This block clamps a live 25 mm copper welding torch (44 V) in an earthed steel frame, and shifts it 25 mm each way between two side bars 40 mm high whose inner faces are 114 mm apart. Measured from the torch's axis at the bars' mid-height, it slides on a 16 mm shaft 62 mm behind and is driven by an M10 screw 32 mm behind, both running across the frame; a wire feeder of about 7 kg is fixed to one flank by three M8 screws, 44 mm up, at 28 mm ahead and 28 and 66 mm behind. The torch must also slide up and down for setting, its bare cable lug never coming nearer than 30 mm to the side bars, close to the arc's heat; 80 are needed a year.

The block has to be clamp, slide and insulator at once. Phenolic laminate does all three and stands the heat better than common plastics. It is sawn from bar, then drilled, reamed and slit.

- **Width:** 64 mm. In a 114 mm gap that leaves 25 mm each way, so the side bars are the end stops. It also guides the block over four diameters of the 16 mm shaft.
- **Height:** 28 mm below the axis and 60 mm above. A lug resting on top is still 40 mm above the side bars.
- **Clamp:** a 2 mm slit runs from the front into the torch bore. An M8 screw, 28 mm ahead, closes it; its head is sunk 12 mm.
- **Trim screw:** the M10 thread is cut in the laminate itself, 64 mm long, so one turn moves the torch 1.5 mm.
- **Feeder screws:** blind M8 holes, 24 mm deep, three diameters because laminate threads are weak.

The model, in CadQuery:

```python
"""Trim block. Laminate, and higher than the side bars, so that the live torch and its lug stay clear of the frame."""

import cadquery as cq

SIDE_BAR_X = 57
TRIM_Z = -385
TRIM = 25
TRIM_BLOCK_Y, TRIM_BLOCK_Z, TRIM_BAR_Y, TRIM_BAR_D, TRIM_SCREW_Y, CLAMP_Y = (-42, 82), (-28, 60), 62, 16, 32, -28
TRIM_BLOCK_W = 2 * (SIDE_BAR_X - TRIM)
TORCH_D = 25
FEED_FOOT_SCREWS = [(y, -341) for y in (-28, 28, 66)]
PITCH = {3: 0.5, 4: 0.7, 5: 0.8, 6: 1, 8: 1.25, 10: 1.5, 12: 1.75, 14: 2, 16: 2, 20: 2.5}
CLEAR = {3: 3.4, 4: 4.5, 5: 5.5, 6: 6.6, 8: 9, 10: 11, 12: 13.5, 16: 17.5}


def blind(d, depth):
    """Holes that end in the drill's point."""
    core = d - PITCH.get(d, 0)
    return (
        cq.Workplane("XY")
        .polyline([(0, 0), (0, d / 2), (depth, d / 2), (depth, core / 2), (depth + 0.3 * core, 0)])
        .close()
        .revolve(360, (0, 0, 0), (1, 0, 0))
    )


def block(x0, x1, y0, y1, z0, z1):
    return cq.Workplane("XY").box(x1 - x0, y1 - y0, z1 - z0, centered=False).translate((x0, y0, z0))


half, (low, high) = TRIM_BLOCK_W / 2, TRIM_BLOCK_Z
clamp = (
    block(-half, half, *TRIM_BLOCK_Y, low, high)
    .cut(cq.Workplane("XY", origin=(0, 0, low)).circle(TORCH_D / 2).extrude(high - low))
    .cut(block(-1, 1, TRIM_BLOCK_Y[0], 0, low, high))  # the slit
)
for d, depth, y in (
    (TRIM_BAR_D + 0.1, 2 * half, TRIM_BAR_Y),
    (10, 2 * half, TRIM_SCREW_Y),
    (8, 2 * half, CLAMP_Y),
    (CLEAR[8], half, CLAMP_Y),
    (14, 12, CLAMP_Y),
):
    clamp = clamp.cut(cq.Workplane("YZ", origin=(-half, y, 0)).circle(d / 2).extrude(depth))
for y, z in FEED_FOOT_SCREWS:
    clamp = clamp.cut(blind(8, 24).translate((-half, y, z - TRIM_Z)))

result = clamp
```
